This plate is the backbone of a robot's carton gripper. Positions are x, y in mm from the robot's tool axis.

- Above: an adapter with a 31.5 mm spigot 4 mm long, four M6 screws on a 50 mm circle at 45° to the x and y axes, and a 6 mm dowel at (31, 0).
- Below: four cup blocks, 25 mm square, at (±178, ±65), with two M5 screws each, at ±(7.5, 7.5) from the block's middle. Cups are 86.4 mm across. A vacuum manifold has M5 screws at (35, ±34).
- On top: an ejector with M5 screws at (−70, −5) and (−70, 55), plus M5 fixings at (14.5, −58), (−219, 44), (−135, −18) and (−112, −25).
- Two 8 mm hoses pass down through the plate near (115, −29) and (135, 40).
- Round foam, 42 mm thick and slit to its middle, goes over the whole edge. It must reach past the cups, and all of it stay within 620 × 260 mm.

Design for a 7 kg carton; double that for stops. Keep it light. 1,000 a year.

Everything here bolts to a flat face, so a flat plate is enough. It is 516 × 190 mm. The foam adds 21 mm all round, giving 558 × 232 mm and reaching 7.8 mm past the cups on the long sides.

Three windows save about 0.3 kg. The largest, 84 × 130 mm, also lets the hoses through. The other side stays mostly solid for the ejector and its fixings.

The largest window leaves two strips 30 mm wide. In a hard stop the two cups beyond it pull 69 N, and the stress at its edge is 69 × 108 / 360 = 21 MPa. Six millimetres of 6061-T6 carries that easily.

Laser cutting makes the outline, windows and screw holes in one pass. The centre hole is cut 0.8 mm small and then bored to 31.5 H7, because it locates the gripper. The dowel hole is drilled. Window edges are chamfered for hands and hoses; the foam covers the outer edge.

The model, in CadQuery:

```python
"""Gripper frame."""

import math
import cadquery as cq

EDGE = 0.4  # chamfer on the window edges
CLEAR = {5: 5.5, 6: 6.6}
DOWEL_D = 6
ISO_CIRCLE = 50
ISO_RECESS = 31.5
FRAME_L = 516
FRAME_W = 190
FRAME_T = 6
FRAME_PIN = [(31, 0)]  # keys the frame to the adapter
WINDOWS = ((-180, 40, 70), (214, 34, 130), (112, 84, 130))  # middle, length, width
CUP_X = 178
CUP_Y = 65
BLOCK_SCREW = 7.5
MANIFOLD_X = 35
EJECTOR_AT = (-70, 25)
INLINE_AT = (-2, -58)
FILTER = (15, 33)
HANK_AT = (-219, 44)
RAMP_AT = (-138, -30)
RAMP_HEADING = -15
RAMP_SCREWS = [(0, 12), (24, 12)]


def sin(degrees):
    return math.sin(math.radians(degrees))


def cos(degrees):
    return math.cos(math.radians(degrees))


def rotated(points, angle):
    return [(x * cos(angle) - y * sin(angle), x * sin(angle) + y * cos(angle)) for x, y in points]


CUPS = [(CUP_X, CUP_Y), (-CUP_X, CUP_Y), (-CUP_X, -CUP_Y), (CUP_X, -CUP_Y)]
BLOCK_POINTS = [(BLOCK_SCREW, BLOCK_SCREW), (-BLOCK_SCREW, -BLOCK_SCREW)]
MANIFOLD_POINTS = [(0, 34), (0, -34)]
EJECTOR_POINTS = [(-30, 0), (30, 0)]
FILTER_CLIP_AT = (INLINE_AT[0] + FILTER[1] / 2, INLINE_AT[1])


def shifted(points, *origins):
    return [(x + u, y + v) for u, v in origins for x, y in points]


def make_gripper_frame():
    frame = cq.Workplane("XY").box(FRAME_L, FRAME_W, FRAME_T, centered=(True, True, False)).edges("|Z").fillet(5)
    for x, length, width in WINDOWS:
        window = cq.Workplane("XY").center(x, 0).rect(length, width).extrude(FRAME_T).edges("|Z").fillet(12)
        frame = frame.cut(window)

    # the bumper covers the outer edge
    inside = cq.selectors.BoxSelector(
        (-FRAME_L / 2 + 5, -FRAME_W / 2 + 5, -1), (FRAME_L / 2 - 5, FRAME_W / 2 - 5, FRAME_T + 1)
    )
    frame = frame.faces("|Z").edges(inside).chamfer(EDGE)

    screws = (
        shifted(BLOCK_POINTS, *CUPS)
        + [FILTER_CLIP_AT, HANK_AT]
        + shifted(rotated(RAMP_SCREWS, RAMP_HEADING), RAMP_AT)
        + shifted(MANIFOLD_POINTS, (MANIFOLD_X, 0))
        + shifted(rotated(EJECTOR_POINTS, 90), EJECTOR_AT)
    )
    return (
        frame.faces(">Z").workplane(origin=(0, 0, 0))
        .polarArray(ISO_CIRCLE / 2, 45, 360, 4).hole(CLEAR[6])
        .pushPoints(screws).hole(CLEAR[5])
        .pushPoints([(0, 0)]).hole(ISO_RECESS)
        .pushPoints(FRAME_PIN).hole(DOWEL_D + 0.1)
    )


result = make_gripper_frame()
```
